Five keys go with each lock, one million a year, kept on a Ø0.8 wire ring. Either face may be up. Datum: blade's middle at the plug's face, x inwards, y to the right, z up, mm. The keyway is 2.6 high, from y −4.25 out through the plug's +y side to the housing's bore (R6.5 about y −2), with 0.5 high 45° ribs at y −0.6 above and 0.6 below, and over the upper +y edge a lip, which falls at 45° to z 0.75 at y 4.2 and runs level from there. Six sprung pins press up at y −2, x 6 to 23.5, pitch 3.5. Their 90° cones end in Ø0.4 flats, span z −0.25 to 0.8 with no key, and seat 0.2, 0.65, 1.1 or 1.55 deep, here 2-3-4-3-1-2. Five Ø1.3 pegs reach down to z 0.75 at x 7.75 to 21.75; lead them to y −2.2 (1) or −3.1 (2), here 1-2-2-2-1. The tip must push a coupling to x 27.5. Torque: 2.5 N·m.

I blank it from hard brass strip 2.5 mm thick, coin the hatched bow, mill the long grooves and nickel plate it. Dimples and track are cut after plating. Both faces are alike, so it works either way up.

The blade is 8.4 mm wide. Shoulders on a 10.2 mm neck stop it 27.5 mm in. Long vee grooves clear the ribs and the lip. The tip is bevelled at 30° to a 0.3 mm land, which meets the pins' cones and presses them down.

Dimples run to a point up to 1.75 mm deep, and 30° ramps let the pins ride out. The rows of the two faces lie 2 mm to either side of the middle, so they miss each other. The peg track is 1.5 mm wide and 0.55 mm deep, and widens at the tip to gather the pegs. The deepest dimple lies beside the outer lane, where the track misses its point.

A plain blade would see about 176 MPa in torsion; the grooves raise that, so 2.5 N·m must be tested.

CAD program (FreeCAD, mm):

```python
"""Key. X runs from the shoulders toward the bow, against the brief's x.
PIN_XS, SIDE_XS and FACE_X are measured from the lock's middle toward the key."""

import FreeCAD as App
import Part
from FreeCAD import Vector
from math import asin, atan2, degrees, hypot, radians, sin, sqrt, tan

CODE = (2, 3, 4, 3, 1, 2)  # depth of cut at each stack, from the shoulder on
FIRST_CUT, CUT_STEP = 0.2, 0.45
FIRST_PIN_X, PIN_PITCH = 30, 3.5
PIN_XS = [FIRST_PIN_X - i * PIN_PITCH for i in range(len(CODE))]
PIN_TIP_D = 0.4
SIDE_CODE = (1, 2, 2, 2, 1)  # the track's inner or outer lane at each slider, from the shoulder on
SIDE_XS = [x - PIN_PITCH / 2 for x in PIN_XS[:len(SIDE_CODE)]]
FACE_X = 36
KEY_OFFSET = 2
KEY_T, BLADE_W, BLADE_L, NECK_W = 2.5, 8.4, 27.5, 10.2
TIP_W, TIP_L, TIP_LAND, TIP_ANGLE = 5, 2, 0.3, 30
BOW = [(13, NECK_W / 2, 1.5), (18.3, 11.6, 2), (33, 14, 4.5), (35.2, 0, 50)]  # corners of one half: x, y, radius
EYE = [(28.2, 0, 50), (29, 10.3, 1.1), (31.5, 10.3, 1.1), (32.6, 0, 50)]
FIELD = [(14, 4.8, 0), (19, 10.7, 1), (28, 12.2, 0), (27, 0, 50)]  # the hatched grip
PANEL_X, PANEL_L, PANEL_W = 22, 7.8, 16.6
HATCH_PITCH, HATCH_W, HATCH_DEPTH, HATCH_ANGLE = 0.9, 0.4, 0.15, 45
PIN_GROOVE = FIRST_CUT + PIN_TIP_D / 2  # the shallowest cut is the groove itself
DIMPLE_RAMP = 30  # each dimple runs out along the blade, so that its pin is lifted without wedging
WARD_Y, WARD_DEPTH, EDGE_CHAMFER = -0.6, 0.6, 0.6
GROOVES = [(BLADE_W / 2, EDGE_CHAMFER, -BLADE_L, 6), (KEY_OFFSET, PIN_GROOVE, -BLADE_L, 9),  # y, depth, from x, to x
           (WARD_Y, WARD_DEPTH, -BLADE_L, 7.5), (-2.9, 0.55, -1, 7)]
RUN_OUT = 4
TRACK_W, TRACK_DEPTH, TRACK_BEND, TRACK_DWELL = 1.5, 0.55, 2.5, 0.5
TRACK_X, TRACK_Y, TRACK_SWING = -1, -2.65, 0.45  # its start, and its two lanes to either side of TRACK_Y
FUNNEL = [(-22.5, TRACK_Y + TRACK_SWING), (-BLADE_L - 1, -4.1)]  # the track widens at the tip and gathers the pegs
LANES = {1: TRACK_SWING, 2: -TRACK_SWING}


def rounded_wire(corners, closed):
    """A wire along the corners (x, y, radius), each rounded to its radius."""
    points = [Vector(x, y, 0) for x, y, _ in corners]
    edges = []
    ends = []  # where the straight lines meet each corner's arc
    for i, (_, _, radius) in enumerate(corners):
        corner = points[i]
        if not radius:
            ends.append((corner, corner))
            continue
        back = (points[i - 1] - corner).normalize()
        ahead = (points[(i + 1) % len(points)] - corner).normalize()
        half_angle = back.getAngle(ahead) / 2
        reach = radius / tan(half_angle)
        start, end = corner + back * reach, corner + ahead * reach
        middle = corner + (back + ahead).normalize() * (radius / sin(half_angle) - radius)
        edges.append(Part.Arc(start, middle, end).toShape())
        ends.append((start, end))
    if closed:
        ends.append(ends[0])
    edges += [Part.makeLine(a, b) for (_, a), (b, _) in zip(ends, ends[1:])]
    return Part.Wire(Part.sortEdges(edges)[0])


def rounded(half):
    """A face that is symmetric about X, from the corners (x, y, radius) of its upper half."""
    corners = half + [(x, -y, r) for x, y, r in reversed(half) if y]
    return Part.Face(rounded_wire(corners, True))


def key_blank():
    blade = [(-BLADE_L, TIP_W / 2, 0), (TIP_L - BLADE_L, BLADE_W / 2, 0), (0, BLADE_W / 2, 0), (0, NECK_W / 2, 0)]
    eye = rounded(EYE).translated(Vector(0, 0, -KEY_T)).extrude(Vector(0, 0, 2 * KEY_T))
    return rounded(blade + BOW).translated(Vector(0, 0, -KEY_T / 2)).extrude(Vector(0, 0, KEY_T)).cut(eye)


def bow_relief():
    """What is coined into each face of the bow: a hatched grip round two plain panels."""
    field = rounded(FIELD).extrude(Vector(0, 0, -HATCH_DEPTH))
    hatch = Part.makeCompound([
        Part.makeBox(HATCH_W, 2 * PANEL_W, HATCH_DEPTH,
                     Vector(i * HATCH_PITCH - HATCH_W / 2, -PANEL_W, -HATCH_DEPTH))
        for i in range(-15, 16)
    ])
    hatch.Placement = App.Placement(Vector(PANEL_X, 0, 0), App.Rotation(Vector(0, 0, 1), -HATCH_ANGLE))

    def panel(length, width):
        return Part.makeBox(length, width, HATCH_DEPTH, Vector(PANEL_X - length / 2, -width / 2, -HATCH_DEPTH))

    return (
        hatch.common(field)
        .fuse(panel(PANEL_L + 2 * HATCH_W, PANEL_W + 2 * HATCH_W))
        .cut(panel(PANEL_L, PANEL_W))
        .fuse(panel(HATCH_W, PANEL_W))
    )


def track_line():
    """The track's middle from shoulder to tip: level at each side slider, with a ramp wherever the lane changes."""
    xs = [TRACK_X, *[x - FACE_X for x in SIDE_XS]]
    ys = [TRACK_Y + LANES[lane] for lane in (2, *SIDE_CODE)]
    ramps = [point for x, y, next_y in zip(xs, ys, ys[1:]) if y != next_y
             for point in ((x - TRACK_DWELL, y, TRACK_BEND), (x - PIN_PITCH + TRACK_DWELL, next_y, TRACK_BEND))]
    return rounded_wire([(xs[0], ys[0], 0), *ramps, (-BLADE_L - 1, ys[-1], 0)], False)


def side_track():
    """The track with its funnel, which ends inside the track and beyond the tip."""
    (x, y), (tip_x, tip_y) = FUNNEL
    funnel = Part.makeBox(hypot(x - tip_x, y - tip_y), TRACK_W, TRACK_DEPTH, Vector(0, -TRACK_W / 2, -TRACK_DEPTH))
    funnel.Placement = App.Placement(
        Vector(tip_x, tip_y, 0), App.Rotation(Vector(0, 0, 1), degrees(atan2(y - tip_y, x - tip_x)))
    )
    outline = track_line().makeOffset2D(TRACK_W / 2)
    track = Part.Face(outline.Wires[0]).extrude(Vector(0, 0, -TRACK_DEPTH))
    return track.fuse(funnel)


def cut_depth(cut):
    return FIRST_CUT + (cut - 1) * CUT_STEP


def dimples():
    """x and depth of each 90 degree dimple, to its point."""
    return [(x - FACE_X, cut_depth(cut) + PIN_TIP_D / 2) for x, cut in zip(PIN_XS, CODE) if cut > 1]


def dimple(depth):
    """What the 90 degree cutter takes from the key's face as it ramps down to a dimple's point and up again."""
    slope = tan(radians(DIMPLE_RAMP))
    across = sqrt(1 - slope**2)
    point = Vector(0, 0, -depth)

    # the cutter's cone, between the lines where the ramps touch it
    angle = 2 * degrees(asin(slope))
    side = Part.makeCone(0, depth, depth, point, Vector(0, 0, 1), angle)
    side = side.rotated(Vector(0, 0, 0), Vector(0, 0, 1), 90 - angle / 2)

    # the ramp, a pyramid that stands on the dimple's point
    rim = [
        Vector(0, 0, 0),
        Vector(depth * slope, -depth * across, 0),
        Vector(depth / slope, 0, 0),
        Vector(depth * slope, depth * across, 0),
    ]
    outlines = [rim] + [[b, a, point] for a, b in zip(rim, rim[1:] + rim[:1])]
    sides = [Part.Face(Part.makePolygon(corners + corners[:1])) for corners in outlines]
    ramp = Part.makeSolid(Part.Shell(sides))

    half = side.fuse(ramp)
    return half.fuse(half.rotated(Vector(0, 0, 0), Vector(0, 0, 1), 180))


def groove(y, depth, start, end):
    """A long vee groove, which runs out on the neck."""
    sections = [
        Part.makePolygon([Vector(x, y, -sunk), Vector(x, y + 1, 1 - sunk), Vector(x, y - 1, 1 - sunk),
                          Vector(x, y, -sunk)])
        for x, sunk in ((start, depth), (end - RUN_OUT, depth), (end, 0))
    ]
    return Part.makeLoft(sections, True, True)


key = key_blank()

# the tip's bevels lead the pins onto the blade
bevel_l = (KEY_T - TIP_LAND) / 2 / tan(radians(TIP_ANGLE))
for side in (1, -1):
    corners = [
        Vector(-BLADE_L, -BLADE_W, side * TIP_LAND / 2),
        Vector(bevel_l - BLADE_L, -BLADE_W, side * KEY_T / 2),
        Vector(-BLADE_L, -BLADE_W, side * KEY_T / 2),
    ]
    bevel = Part.Face(Part.makePolygon(corners + corners[:1])).extrude(Vector(0, 2 * BLADE_W, 0))
    key = key.cut(bevel)

# the key is reversible: each cut is made in both faces
cuts = [groove(*sizes) for sizes in GROOVES]
cuts += [dimple(depth).translated(Vector(x, KEY_OFFSET, 0)) for x, depth in dimples()]
cuts += [side_track(), bow_relief()]
for tool in cuts:
    tool = tool.translated(Vector(0, 0, KEY_T / 2))
    key = key.cut(tool).cut(tool.rotated(Vector(0, 0, 0), Vector(1, 0, 0), 180))

result = key.removeSplitter()
Part.show(result)
```
